Two upright channels of 2.66 mm sheet guide a conveyor's returning belt, and each is made in two lengths that butt together and must be joined from inside. The channel's inner wall is flat for 100 mm between its bends, from 5.3 to 105.3 mm off its back face, and the slats run 37 mm inside it. Clearance holes for M8 screws, driven from outside, lie 91 mm from the back face at 21, 93 and 130 mm either side of the joint, and 17 mm from it at 21 and 93 mm. The worst load comes in the trailer, where the frame lies across its 2.76 m span: an estimated 80 kg on both channels bends each joint, 773 mm from one end, with about 110 N m in the plane of the wall; 800 pieces a year.

The joint can only be screwed from outside, with the belt close behind it, so the plate itself is the nut. It is laser-cut from 7.94 mm S235 and tapped with ten M8 threads. That thickness gives a thread about as long as the screw's diameter. The plate leaves 29 mm to the slats.

It is 98 mm wide, which fits on the wall's flat between the two bends, and 290 mm long, which takes in the outermost screws with 15 mm to the edge.

In the trailer the 110 N m bends it on edge. At the first row of holes its section modulus is about 9150 mm³, so it sees 12 N/mm². The five screws on each side of the joint share the moment, with under 500 N on the farthest one, and friction under the tightened screws holds that.

The threads go right through, so the same plate serves the left and the right channel.

The part in build123d (millimetres):

```python
"""Splice plate. The origin is in the middle of its thickness, level with the joint and 83.3 mm from the channel's back face; y points to that face, z up the channel."""

from math import acos, pi, sin, tan
from build123d import *

GA12 = 2.66
PLATE_8 = 7.94
CHAIN_PITCH = 19.05
TEETH = 22
WRAP_R = TEETH * CHAIN_PITCH / (2 * pi)
FRAME_X = 240
HEAD_Y = 812
RETURN_Y = HEAD_Y + WRAP_R
CHANNEL_Z = (480, 2466, 3239)
CHANNEL_SCREW_Y = (871, 945)
TONGUE_Y = (858, 956)
SPLICE_L = 290
SPLICE_SCREW_Z = ((21, 93, 130), (21, 93))
X, Y, Z = Vector(1, 0, 0), Vector(0, 1, 0), Vector(0, 0, 1)
SIDES = (-1, 1)
UP = (Align.CENTER, Align.CENTER, Align.MIN)
CUT = Mode.SUBTRACT


def facing(point, way):
    """A place whose z points that way: a screw's head, a nut's free face."""
    way = Vector(way)
    return Plane(point, x_dir=X if abs(way.X) < 1e-9 else Z.cross(way), z_dir=way).location


def within(frame, places):
    return [frame * p for p in places]


CHANNEL_X = FRAME_X + GA12


def splice_screws(side):
    rows = zip(CHANNEL_SCREW_Y, SPLICE_SCREW_Z)
    return [facing((side * CHANNEL_X, y, CHANNEL_Z[1] + s * z), side * X) for y, row in rows for z in row for s in SIDES]


def outline(points):
    """A face through corners (u, v) or rounded corners (u, v, radius)."""
    corners, runs = [Vector(*p[:2]) for p in points], []
    for k, p in enumerate(points):
        here = corners[k]
        if len(p) == 2:
            runs.append([here])
            continue
        back, on = (corners[k - 1] - here).normalized(), (corners[(k + 1) % len(points)] - here).normalized()
        half = acos(back.dot(on)) / 2
        runs.append([here + back * (p[2] / tan(half)), here + (back + on).normalized() * (p[2] / sin(half) - p[2]), here + on * (p[2] / tan(half))])
    edges = []
    for run, following in zip(runs, runs[1:] + runs[:1]):
        if len(run) == 3:
            edges.append(Edge.make_three_point_arc(*run))
        if (run[-1] - following[0]).length > 1e-6:
            edges.append(Edge.make_line(run[-1], following[0]))
    return Face(Wire(edges))


def rect(u0, u1, v0, v1, radius=0):
    return [(u, v, radius) if radius else (u, v) for u, v in ((u0, v0), (u1, v0), (u1, v1), (u0, v1))]


def prism(axis, points, start, end, mode=Mode.ADD):
    """Extrudes an outline along an axis; it is given in (y, z) for "x", (x, z) for "y" and (x, y) for "z"."""
    plane, way = {"x": (Plane.YZ, X), "y": (Plane.XZ, Y), "z": (Plane.XY, Z)}[axis]
    extrude(Pos(way * start) * (plane * outline(points)), abs(end - start), dir=way * (end - start), mode=mode)


def boss(places, d, height, mode=Mode.ADD):
    with Locations(*places):
        Cylinder(d / 2, height, align=UP, mode=mode)


def drill(places, d, depth=20):
    """Holes under the heads of screws."""
    boss([p * Pos(0, 0, -depth) for p in places], d, depth + 1, CUT)


with BuildPart() as p:
    prism("x", rect(TONGUE_Y[0] - RETURN_Y, TONGUE_Y[1] - RETURN_Y, -SPLICE_L / 2, SPLICE_L / 2, 6), -PLATE_8 / 2, PLATE_8 / 2)
    drill(within(Pos(PLATE_8 / 2 - FRAME_X, -RETURN_Y, -CHANNEL_Z[1]), splice_screws(1)), 8)

result = p.part
```
